Each hanging shelf, like the cabinet, is levelled from below by two adjusters, ten in a wall unit and 3000 a year. The adjuster passes up a 9 mm hole in an 18 mm board and holds the end of a 5.9 mm brass rod. The rod ends 16 mm below the board's top face, with an M6 thread on its last 11 mm. The owner turns the adjuster with a 6 mm hexagon key to raise the board by up to 3 mm. It bears up to 180 N from the board, while the sloping rod presses its upper end sideways with about 190 N. It may be seen from below, and must not stand above the board.

The sideways push decides the form: an ordinary nut under the board would leave the rod's thread to bend in a loose hole. So the nut has an 8.7 mm sleeve that fills 17 of the board's 18 mm. Its upper 7 mm are bored plain to 6.1 mm and steady the rod above the thread. Against the wood, 190 N over 8.7 by 17 mm is 1.3 MPa on average. As the push comes at the sleeve's upper end, the pressure there is about four times that, 5.1 MPa, which plywood still bears easily.

Below that bore come 8 mm of M6 thread, then a hexagon socket 6 mm deep. The rod can move 3 mm into the socket as the board rises, and 3 mm still remain for the key. The 12 mm head is 4 mm thick; outside the 9 mm hole it bears on 49 mm², or 3.6 MPa at 180 N.

Free-cutting brass suits turning from bar, tapping and broaching. Chamfers ease the sleeve into its hole and soften the head's edge.

The sleeve ends 1 mm below the board's nominal top. At the full 18 mm it would stand above any board that comes out thinner: by 0.5 mm on one of 17.5 mm.

The model, in OpenSCAD:

```openscad
// Sleeve nut. z = 0 is the board's underside.

$fn = 96;
eps = 0.01;

BOARD = 18;
M6 = 6;
HEAD_CHAMFER = 1;
LEAD_IN = 0.4;
NUT_D = 12;
NUT_T = 4;
NUT_SOCKET = [6, 6];        // flats, depth: the rod can come 3 down into the socket as the board is raised
SLEEVE_D = 8.7;
SLEEVE_L = BOARD - 1;       // so that it doesn't stand above a board that comes out thin
GUIDE_D = 6.1;
GUIDE_L = 7;

// Cutter for a hexagon socket that goes up from z = 0.
module socket(flats, depth) {
    translate([0, 0, -eps])
        cylinder(d = flats / cos(30), h = depth + eps, $fn = 6);
}

module body() {
    rotate_extrude()
        polygon([
            [0, -NUT_T],
            [NUT_D / 2 - HEAD_CHAMFER, -NUT_T],
            [NUT_D / 2, -NUT_T + HEAD_CHAMFER],
            [NUT_D / 2, 0],
            [SLEEVE_D / 2, 0],
            [SLEEVE_D / 2, SLEEVE_L - LEAD_IN],
            [SLEEVE_D / 2 - LEAD_IN, SLEEVE_L],
            [0, SLEEVE_L]
        ]);
}

module nut() {
    difference() {
        body();

        // turned by half a facet, so that its corners stay clear of the socket's flats
        translate([0, 0, -NUT_T - eps])
            rotate(180 / $fn)
                cylinder(d = M6, h = NUT_T + SLEEVE_L + 2 * eps);

        translate([0, 0, SLEEVE_L - GUIDE_L])
            cylinder(d = GUIDE_D, h = GUIDE_L + eps);

        translate([0, 0, -NUT_T])
            socket(NUT_SOCKET[0], NUT_SOCKET[1]);
    }
}

nut();
```
